This pin links a spring balancer's rod to the clevis on a robot's lower arm, and carries up to 23.5 kN while the rod's eye swings through about 175°. Measured inward from the clevis's outer face, the 40 mm bore runs to 144 mm and then opens to 42 mm as far as the inner face at 169 mm; the eye's slot lies from 71 to 119 mm, and in its middle, at 95 mm, sits a sealed roller bearing of 40 mm bore that is greased through its inner ring. A radial M10 thread meets the bore at 30 mm, a cap with an M12 stem 16 mm long covers the outer end, and the pin goes in and out from that side only, with grease supplied from the inner end; 300 a year. The springs never go slack, and pull with 9.5 kN even when the arm is upright, so an M16 jack screw in the balancer's end plate must hold the rod out whenever the pin is fitted or drawn.

Treated as a beam across the 48 mm slot, the pin sees 23.5 kN × 48 / 4 = 282 N m. That is about 50 MPa at its middle, where the grease hole weakens it. 42CrMo4 carries this easily, even with the stress raised at the hole's edge.

It is a plain turned bar of 39.96 mm, so it slides through both lugs and the bearing by hand once the jack screw has taken the springs' load. Drawn without it, the pin would let the rod snap back. It runs from 1 to 167 mm, inside both faces of the clevis.

- An M12 thread in the outer end holds the cap, and later takes a puller.
- A 10.2 mm hole, 10 mm deep at 30 mm, receives the tip of a lock screw, which stops the pin turning or creeping out.
- An M8 thread in the inner end takes a grease nipple. A 6.8 mm bore leads from it to a 4 mm cross hole under the bearing's middle.

The model, in FreeCAD:

```python
"""Rod pin. z = 0 is the clevis's outer face and z points outward, so depths into the clevis are negative."""

import FreeCAD as App
import Part
from FreeCAD import Vector

PLAY = 0.04
PITCH = {8: 1.25, 10: 1.5, 12: 1.75}
TAP_DRILL = {8: 6.8, 10: 8.5, 12: 10.2}
BALANCER_Y = -150
CLEVIS_Y = (-245, -76)
HUB_CAP = (54, 8, 12)
PIN_D = 40
PIN_LOCK = (10.2, 10)  # the hole in the pin that the lock screw reaches into: diameter, depth
NIPPLE = 8
X = Vector(1, 0, 0)
Z = Vector(0, 0, 1)


def drill(point, along, d, deep, blind=False):
    """The tools for one hole; a blind hole ends in the drill's point."""
    tools = [Part.makeCylinder(d / 2, deep, point, along)]
    if blind:
        tools.append(Part.makeCone(d / 2, 0, 0.3 * d, point + along * deep, along))
    return tools


ROD_PIN_HEAD = -1
ROD_PIN_TAIL, ROD_PIN_EYE = CLEVIS_Y[0] - CLEVIS_Y[1] + 2, CLEVIS_Y[0] - BALANCER_Y
ROD_PIN_LOCK_Z = -30

pin = Part.makeCylinder((PIN_D - PLAY) / 2, ROD_PIN_HEAD - ROD_PIN_TAIL, Vector(0, 0, ROD_PIN_TAIL))
pin = pin.makeChamfer(1, [e for e in pin.Edges if isinstance(e.Curve, Part.Circle)])

head = Vector(0, 0, ROD_PIN_HEAD)
tail = Vector(0, 0, ROD_PIN_TAIL)
holes = []

# for the cap, and to draw the pin
holes += drill(head, -Z, HUB_CAP[2], 20)
holes += drill(head, -Z, TAP_DRILL[HUB_CAP[2]], 20 + 3 * PITCH[HUB_CAP[2]], blind=True)

# lock screw
holes += drill(Vector(-PIN_D / 2, 0, ROD_PIN_LOCK_Z), X, PIN_LOCK[0], PIN_LOCK[1] + PLAY / 2, blind=True)

# grease: along the pin, out to the eye, and the nipple's thread
holes += drill(tail, Z, TAP_DRILL[NIPPLE], ROD_PIN_EYE - ROD_PIN_TAIL + 3, blind=True)
holes += drill(Vector(PIN_D / 2, 0, ROD_PIN_EYE), -X, 4, PIN_D / 2 - 2)
holes += drill(tail, Z, NIPPLE, 10)

for hole in holes:
    pin = pin.cut(hole)

result = pin.removeSplitter()
Part.show(result)
```
